The stator of a small vacuum-pump motor has nine slots, and each holds one side of two neighbouring coils. Design the insulation between these two coils.

- The coils can belong to different phases, with up to 650 V between them.
- Inside its liner, each slot is open from radius 24.25 to 32.25 mm about the motor's axis. The lined slot is 40 mm long: 36 mm of core and a 2 mm insulator at each end. In the middle of its inner side a mouth 2.5 mm wide, with no liner across it, opens to the bore at radius 22.5 mm.
- The end turns stand 7 mm beyond the slot at each end, between radii 23.7 and 35 mm.
- The piece is pushed in endways once the coils are wound. The winding is then potted in epoxy under vacuum.
- A thermistor stops the motor when the winding reaches 140 °C.
- It should take as little room from the copper as it can.
- Nine go into each motor: 13,500 a year.

Two coils with 650 V between them need a barrier that survives 140 °C and costs little copper. Aramid paper stands that heat for good, and it is stiff enough to be pushed between finished coils.

I take it 0.25 mm thick. The field is then 650 V / 0.25 mm = 2.6 kV/mm, about a tenth of what such paper withstands for a short time. The strip fills about 2 of the slot's 100 mm².

It is 9.5 mm wide. Its outer edge reaches the liner, so no wire can slip past it in the slot. Its inner edge stands 1.5 mm inside the open mouth, at radius 22.75 mm. A strip 8 mm wide, the full height inside the liner, would stop where the mouth begins, and there a wire could slip round it and touch the other coil with only enamel between them. It would also miss the innermost half millimetre of the end turns. The wider strip leaves 0.25 mm to the bore and takes no more room from the copper in the slot. Its length is 40 + 2 × 7 = 54 mm, which carries it through the end turns as well. Because it goes in endways, the end that leads can't reach further out than the slot. The end that follows could, but the leading end would gain nothing, so I keep both alike. The outermost 2.7 mm of the end turns therefore rely on enamel and resin. Where wires of both coils touch out there, they have only enamel between them. So a tab of the same paper, 7 mm high and 6 mm wide, must also go between the end turns at each end before potting. From radius 30 to 36 mm, it overlaps the strip by 2 mm and stands 1 mm proud of the end turns. The model below still lacks the tabs.

A plain rectangle is cut on a steel-rule die, which is cheap to make and quick enough for 13,500 pieces.

The part in build123d (millimetres):

```python
"""Phase separator."""

import math
from build123d import *

CORE_BORE, BORE_GAP = 45, 0.25  # the strip stops so far short of the bore
CORE_L = 36
SLOTS = 9
SLOT_R = (24, 33.5)
TOOTH_W = 7
END_TURNS = 9
SLOT_PAPER = 0.25
X, Y, Z = Vector(1, 0, 0), Vector(0, 1, 0), Vector(0, 0, 1)
SKETCH_PLANES = {"x": (Plane.YZ, X), "y": (Plane.XZ, Y), "z": (Plane.XY, Z)}


def polar(radius, degrees):
    return radius * math.cos(math.radians(degrees)), radius * math.sin(math.radians(degrees))


def corner(before, point, after, radius):
    """Start, middle and end of the arc that rounds a corner."""
    a, b = (before - point).normalized(), (after - point).normalized()
    half = math.radians(a.get_angle(b)) / 2
    reach = radius / math.tan(half)
    return point + a * reach, point + (a + b).normalized() * (radius / math.sin(half) - radius), point + b * reach


def path(points, radii, closed=False):
    """Straight runs through the points, with an arc at each corner that has a radius."""
    points = [Vector(p) for p in points]
    arcs = [corner(points[k - 1], p, points[(k + 1) % len(points)], r) if r else (p, p, p) for k, (p, r) in enumerate(zip(points, radii))]
    edges = []
    for k, arc in enumerate(arcs):
        if radii[k]:
            edges.append(Edge.make_three_point_arc(*arc))
        onward = arcs[(k + 1) % len(arcs)][0]
        if (closed or k < len(arcs) - 1) and (onward - arc[2]).length > 1e-6:
            edges.append(Edge.make_line(arc[2], onward))
    return Wire(edges)


def outline(*points):
    """A sketch through (u, v) or (u, v, corner radius)."""
    return Face(path([p[:2] for p in points], [p[2] if len(p) > 2 else 0 for p in points], closed=True))


def rect(u0, u1, v0, v1, r=0):
    return outline((u0, v0, r), (u1, v0, r), (u1, v1, r), (u0, v1, r))


def prism(axis, sketch, start, end, mode=Mode.ADD):
    """Extrudes a sketch, or several, along x (drawn in y, z), y (in x, z) or z (in x, y)."""
    plane, way = SKETCH_PLANES[axis]
    faces = [Pos(way * start) * (plane * face) for face in (sketch if isinstance(sketch, list) else [sketch])]
    extrude(faces, amount=end - start, dir=way, mode=mode)


def slot_section(inset=0):
    """The room between two parallel-sided teeth, or what a liner leaves of it."""
    inner, outer = SLOT_R
    near, far = (polar(r, 180 / SLOTS - math.degrees(math.asin(TOOTH_W / 2 / r))) for r in (inner + 0.5, outer))
    room = outline((inner, -near[1], 0.8), (far[0], -far[1], 1.5), (far[0], far[1], 1.5), (inner, near[1], 0.8))
    return Face(room.outer_wire().offset_2d(-inset)) if inset else room


room = slot_section(SLOT_PAPER).bounding_box()
with BuildPart() as separator:
    # from inside the slot's open mouth out to the liner
    prism("y", rect(CORE_BORE / 2 + BORE_GAP, room.max.X, -END_TURNS, CORE_L + END_TURNS), -SLOT_PAPER / 2, SLOT_PAPER / 2)

result = separator.part
```
